This is the floor that an 880 g battery lies on, slung under a quadcopter. We make 300 aircraft a year.

Take the centre of the four support posts as datum. Seen from above with the rear at the top, x runs to the right and y to the rear. The posts, 6 mm across with M3 threads, are at x ±47, y ±53. They come down from above, and a camera mount continues below on the same four axes, clamping this part between. The battery is 72 x 111 x 56 mm, long side along y, centred at x = 6, y = 4. It slides in from the front and must always stop in the same place. A 20 mm strap goes round it.

A panel socket for the camera's cable, 7 x 11 mm, snaps into a 2 mm panel at x = -42, y = -12. Moving parts begin 7 mm below. A hard landing is 5 g. Dry outdoor use; keep it light.

The socket wants a 2 mm panel, and so does the load. At 5 g the battery presses with 43 N. Over the 106 mm between posts that is 43 x 106 / 8 = 570 N mm, or about 17 MPa across the narrowest strips. Phenolic laminate bears several times that, and is light, so I rout the tray from sheet.

It measures 106 x 126 mm. Four windows take out material under the battery, and their 4 mm corners suit the cutter. The strips between them still join the posts in both directions.

Three 3.2 mm holes take standoffs as guides: two along the battery's left side, 80 mm apart, and one behind it as the stop. The strap passes through two 3 mm slots close to the battery's flanks, so it pulls straight down. The camera's weight goes from post to post through the four corner holes and does not bend the tray.

The model, in FreeCAD:

```python
"""Battery tray. The origin is on its underside, 8 mm behind the centre of the four posts."""

import math

import FreeCAD as App
import Part
from FreeCAD import Vector

CLEAR = {2: 2.2, 2.5: 2.7, 3: 3.2}          # close clearance holes
PLATE = 2
ROUTED_R = 1.1                              # inside corners of the socket's opening
GIMBAL_Y, POST_X, POST_Y = -8, 47, 53       # gimbal mount: M3 posts, 106 fore and aft
POSTS = [(sx * POST_X, GIMBAL_Y + sy * POST_Y) for sy in (-1, 1) for sx in (-1, 1)]
TRAY_EDGE = [(25, -53), (45, -59), (53, -59), (53, -45), (50, -35), (50, 37), (53, 45), (53, 59), (35, 67)]    # from the middle of the posts
TRAY_WINDOWS = [[(5, -43), (26, -43), (26, -10), (5, -10)], [(5, 27), (26, 27), (26, 55), (5, 55)]]
PACK = (72, 111, 56)
PACK_X = 6
PACK_Y = -4
GUIDE_D = 5.5
GUIDE_SPAN = 80
GUIDE_PLAY = 0.25
GUIDES = [(PACK_X - (PACK[0] + GUIDE_D) / 2 - GUIDE_PLAY, PACK_Y + s * GUIDE_SPAN / 2) for s in (-1, 1)] + [(PACK_X, PACK_Y + (PACK[1] + GUIDE_D) / 2)]
STRAP_W, STRAP_T, STRAP_SLOT = 20, 1.2, 3
STRAP_SLOTS = [(PACK_X + s * (PACK[0] + STRAP_T) / 2, PACK_Y) for s in (-1, 1)]
COUPLER = (7, 11)
COUPLER_AT = (-42, -20)


def mirrored(half):
    """A whole outline from its right half."""
    return half + [(-x, y) for x, y in reversed(half)]


def outline(points, radius):
    """A polygon with all its corners rounded."""
    points = [Vector(x, y, 0) for x, y in points]
    corners = []
    for before, corner, after in zip(points[-1:] + points[:-1], points, points[1:] + points[:1]):
        u = (before - corner).normalize()
        v = (after - corner).normalize()
        half = u.getAngle(v) / 2
        setback = radius / math.tan(half)
        middle = corner + (u + v).normalize() * (radius / math.sin(half) - radius)
        corners.append((corner + u * setback, middle, corner + v * setback))
    edges = []
    for corner, following in zip(corners, corners[1:] + corners[:1]):
        edges.append(Part.Arc(*corner).toShape())
        edges.append(Part.makeLine(corner[2], following[0]))
    return Part.Face(Part.Wire(edges))


def slot(x, y, length, width):
    """A slot along Y, its length between the centres of its ends."""
    r, h = width / 2, length / 2
    return Part.Face(Part.Wire([
        Part.makeLine(Vector(x + r, y - h, 0), Vector(x + r, y + h, 0)),
        Part.Arc(Vector(x + r, y + h, 0), Vector(x, y + h + r, 0), Vector(x - r, y + h, 0)).toShape(),
        Part.makeLine(Vector(x - r, y + h, 0), Vector(x - r, y - h, 0)),
        Part.Arc(Vector(x - r, y - h, 0), Vector(x, y - h - r, 0), Vector(x + r, y - h, 0)).toShape(),
    ]))


up = Vector(0, 0, PLATE)
gimbal = Vector(0, GIMBAL_Y, 0)

tray = outline(mirrored(TRAY_EDGE), 4).extrude(up).translated(gimbal)

openings = []
for window in TRAY_WINDOWS:
    openings.append(outline(window, 4).extrude(up).translated(gimbal))
    openings.append(outline([(-x, y) for x, y in reversed(window)], 4).extrude(up).translated(gimbal))
for x, y in POSTS + GUIDES:
    openings.append(Part.makeCylinder(CLEAR[3] / 2, PLATE, Vector(x, y, 0)))
for x, y in STRAP_SLOTS:
    openings.append(slot(x, y, STRAP_W, STRAP_SLOT).extrude(up))

cx, cy = COUPLER_AT
dx, dy = (COUPLER[0] + 0.2) / 2, (COUPLER[1] + 0.2) / 2
socket = [(cx - dx, cy - dy), (cx + dx, cy - dy), (cx + dx, cy + dy), (cx - dx, cy + dy)]
openings.append(outline(socket, ROUTED_R).extrude(up))

result = tray.cut(openings)
Part.show(result)
```
